- Closes the wire channel on the outer side of a robot's lower arm.
- Datum: the arm's flat rim; shoulder axis at (0, 0), elbow axis at (0, 290).
- The rim's outer edge has a radius of 67.3 mm round the shoulder and 57.3 round the elbow, and is about 85 mm wide at the waist.
- M4 threads in the rim at (±35, −51), (±58, 22), (±39, 105), (±38, 196), (±51, 280) and (±19, 338).
- A bundle of wires 13 mm thick runs along the centre line and stands up to 12.5 mm above the rim.
- No working load; it is knocked and leaned on. Dust must stay out.
- It comes off for service. Yearly need: 1,000.

The wires need height only along the middle, so the cover is a flat flange with a raised crown. The flange is 5 mm thick. The crown rises 19 mm above the rim and is 4 mm thick, which leaves 15 mm inside and 2.5 mm over the bundle.

I cast it in sand in A356. The crown's sides slope by 12°, so the pattern draws easily and nothing catches a sleeve. Only the rim face, the twelve holes and the screw seats are machined. The rim beds on liquid gasket, which keeps the dust out; for service, a soft mallet against the crown's side breaks it loose.

The flange's edge lies about 0.3 mm inside the arm's. The seats are 8 mm across for M4 button heads and leave 3.5 mm of metal beneath them. The four at the waist lie too near the flange's rounded edge for a round seat: it would break through the edge by about 0.2 mm at (±38, 196) and leave a skin of only 0.1 mm at (±39, 105), both with sharp lips. So the cutter runs on outward through the edge at these four, and no lip is left. The other eight keep a wall 0.8 to 1.2 mm thick at its foot, but they cut into the edge's rounding, which leaves the wall's top sharp. The drawing calls for the edges of all twelve seats to be rounded to 0.3 mm, which the model leaves out.

CAD program (CadQuery, mm):

```python
"""Arm cover. The arm's rim lies at y = 131 and y points away from the arm; x runs across it, and z from the shoulder axis to the elbow."""

import math
import cadquery as cq

ARM_LENGTH = 290
M4_CLEAR = 4.5
DRAFT = 1.5
STOCK = 2.5  # only sets how far a cut reaches; the rim is cast with 2 mm to machine


def polar(r, angle, centre=(0, 0)):
    return centre[0] + r * math.cos(math.radians(angle)), centre[1] + r * math.sin(math.radians(angle))


COVER_WALL = 4
U_AXIS = (0, ARM_LENGTH)
ARM_RIM = 131
ARM_FLANGE = 136
ARM_CROWN = 150
ARM_OUTLINE = [(0, 0, 68), (204, 115, -160), (203, 200, -160), (*U_AXIS, 58), (-203, 200, -160), (-204, 115, -160)]
ARM_CROWN_OUTLINE = [(0, 0, 34), (*U_AXIS, 32)]
ARM_COVER_SCREWS = [(side * x, z) for x, z in ((35, -51), (58, 22), (39, 105), (38, 196), (51, 280), (19, 338)) for side in (-1, 1)]


def tangents(outline, grow=0):
    """An outline is a band laid anticlockwise round circles (a, b, r); r < 0 is an inside corner. Gives each arc's start, middle and end."""
    normals = []
    for (a, b, r), (a2, b2, r2) in zip(outline, outline[1:] + outline[:1]):
        normals.append(math.degrees(math.atan2(b2 - b, a2 - a) - math.acos((r - r2) / math.hypot(a2 - a, b2 - b))))
    arcs = []
    for (a, b, r), start, end in zip(outline, normals[-1:] + normals, normals):
        sweep = (end - start) % 360 if r > 0 else -((start - end) % 360)
        arcs.append([polar(r + grow, start + sweep * share, (a, b)) for share in (0, 0.5, 1)])
    return arcs


def level(y):
    """A workplane across y, with x and z as its coordinates; it extrudes towards the arm."""
    return cq.Workplane("XZ", origin=(0, y, 0))


def band(outline, y, grow=0):
    arcs = tangents(outline, grow)
    path = level(y).moveTo(*arcs[0][0]).threePointArc(*arcs[0][1:])
    for start, middle, end in arcs[1:]:
        path = path.lineTo(*start).threePointArc(middle, end)
    return path.close().val()


def drafted(outline, parting, end, edge, grow=0, draft=DRAFT):
    """A prism that narrows from the parting to its end, with the end's edges rounded."""
    narrowing = (end - parting) * math.tan(math.radians(draft))
    solid = cq.Solid.makeLoft([band(outline, parting, grow), band(outline, end, grow - narrowing)], True)
    return cq.Workplane(obj=solid).faces(">Y").edges().fillet(edge)


# skin, with a cast fillet where the crown meets the flange
flange = drafted(ARM_OUTLINE, ARM_RIM - 2, ARM_FLANGE, edge=2, grow=-1)
crown = drafted(ARM_CROWN_OUTLINE, ARM_RIM, ARM_CROWN, edge=9, draft=12)
crown_foot = cq.selectors.BoxSelector((-36, ARM_FLANGE - 0.1, -36), (36, ARM_FLANGE + 0.1, ARM_LENGTH + 35), boundingbox=True)
skin = flange.union(crown).edges(crown_foot).fillet(2)

room = drafted(ARM_CROWN_OUTLINE, ARM_RIM - 3, ARM_CROWN - COVER_WALL, edge=5, grow=-COVER_WALL, draft=12)
piece = skin.cut(room)

# rim
piece = piece.cut(level(ARM_RIM).center(0, ARM_LENGTH / 2).rect(200, 500).extrude(STOCK + 6))

# screw holes
piece = piece.cut(level(ARM_RIM).pushPoints(ARM_COVER_SCREWS).circle(M4_CLEAR / 2).extrude(-6))

# screw seats
WAIST_SCREWS = ARM_COVER_SCREWS[4:8]  # too near the edge for a round seat, so theirs run out through it; the edges of all twelve seats are rounded to 0.3, which is not drawn
round_seats = [at for at in ARM_COVER_SCREWS if at not in WAIST_SCREWS]
piece = piece.cut(level(ARM_RIM + 3.5).pushPoints(round_seats).circle(4).extrude(-8))
for x, z in WAIST_SCREWS:
    piece = piece.cut(level(ARM_RIM + 3.5).center(1.15 * x, z).slot2D(0.3 * abs(x) + 8, 8).extrude(-8))

result = piece
```
